A sheet-metal housing covers the drive at the near end of a laser cutter's gantry. This part closes it from above and carries the signal lamp.

Datum: the housing's front inboard corner (u rearward, v outward; mm).
- Housing outline 630 x 290.
- Lugs with M5 threads at u 10 and 620, v 25 and 265.
- The beam's end plate, with M6 threads at u 60 and 250, v 121.
- Signal lamp: base 66 across, 0.4 kg, 264 tall, at u 350, v 122. Four M4 screws on a 52 circle; cable through the middle, in a neck 13.6 across that reaches 6 below the base.
- A cable chain 76 wide, centred on u 517, dips through this level and reaches v 106.
- Moves at 0.8 g. Sparks and dust fall on it.
- It comes off to lay cables, with the lamp left on.
- One per machine, 200 a year.

Nothing here needs depth, so a flat plate of 630 x 290 mm does the job and costs one laser cut. Its two outboard corners are rounded to 4 mm to follow the folded housing.

The chain decides the shape. A notch 92 mm wide, open at the inboard edge, gives it 8 mm on each side. It runs 235 mm deep, well past the chain's reach of 106 mm, and leaves a bridge 55 mm wide at the outer edge. The plate is 3 mm thick to stay stiff across that bridge.

The lamp's screws need threads, and 3 mm is thin for tapping M4. Four 5.4 mm holes take clinch nuts on the underside, so the lamp can be changed from above. A 14 mm hole takes its neck, which keeps the cable off the cut edge.

Six plain holes take the fixing screws: four M5 into the lugs and two M6 into the beam's end. DC01 sheet is powder coated to match the housing.

The model, in CadQuery:

```python
"""Near housing top, drawn in its place on the gantry: x = u - 155, y = -885 - v, z up, with the underside at z = 1172."""

import math
import cadquery as cq

SKIN = 2  # sheet of most covers
CORNER = 3  # corner radius of milled plates
BEAM_HALF = 1000
LEG_T = 12
HOUSING_X = (-155, 475)
HOUSING_Y = (885, 1175)
HOUSING_TOP = 1175
CHAIN_NOTCH_Y = 1120
HOUSING_TOP_T = 3
HOUSING_RIM = HOUSING_TOP - HOUSING_TOP_T
TOWER_AT = (195, -1007)
X_CHAIN_X = 362
TRAY_W = 92
LUG = 16
CLEARANCE = {3: 3.4, 4: 4.5, 5: 5.5, 6: 6.6, 8: 9, 10: 11, 24: 26}
CLINCH = {4: (5.4, 7.9, 2), 5: (6.4, 8.7, 2), 6: (8.7, 11, 4)}  # clinch nuts: shank, body, height

LUG_INSET = SKIN + LUG / 2
HOUSING_LUGS = [(x, -y) for x in (HOUSING_X[0] + LUG_INSET, HOUSING_X[1] - LUG_INSET)
                for y in (HOUSING_Y[0] + 25, HOUSING_Y[1] - 25)]
HOUSING_SCREWS = [(x, -(BEAM_HALF + LEG_T / 2)) for x in (-95, 95)]
TOWER_PITCH = 52 / math.sqrt(2)

top = (
    cq.Workplane(origin=(HOUSING_X[0], -HOUSING_Y[1], HOUSING_RIM))
    .box(HOUSING_X[1] - HOUSING_X[0], HOUSING_Y[1] - HOUSING_Y[0], HOUSING_TOP_T, centered=False)
    .edges("|Z and <Y")
    .fillet(2 * SKIN)
)

# the X chain's bend runs into the notch
notch = (
    cq.Workplane(origin=(X_CHAIN_X, -CHAIN_NOTCH_Y, HOUSING_RIM))
    .box(TRAY_W, CHAIN_NOTCH_Y, HOUSING_TOP_T, centered=(True, False, False))
    .edges("|Z")
    .fillet(CORNER)
)

result = (
    top.cut(notch)
    .faces(">Z")
    .workplane(origin=(0, 0, HOUSING_TOP))
    .pushPoints(HOUSING_SCREWS)
    .hole(CLEARANCE[6])
    .pushPoints(HOUSING_LUGS)
    .hole(CLEARANCE[5])
    .center(*TOWER_AT)
    .hole(14)
    .rarray(TOWER_PITCH, TOWER_PITCH, 2, 2)
    .hole(CLINCH[4][0])  # for clinch nuts, as the sheet is too thin to tap
)
```
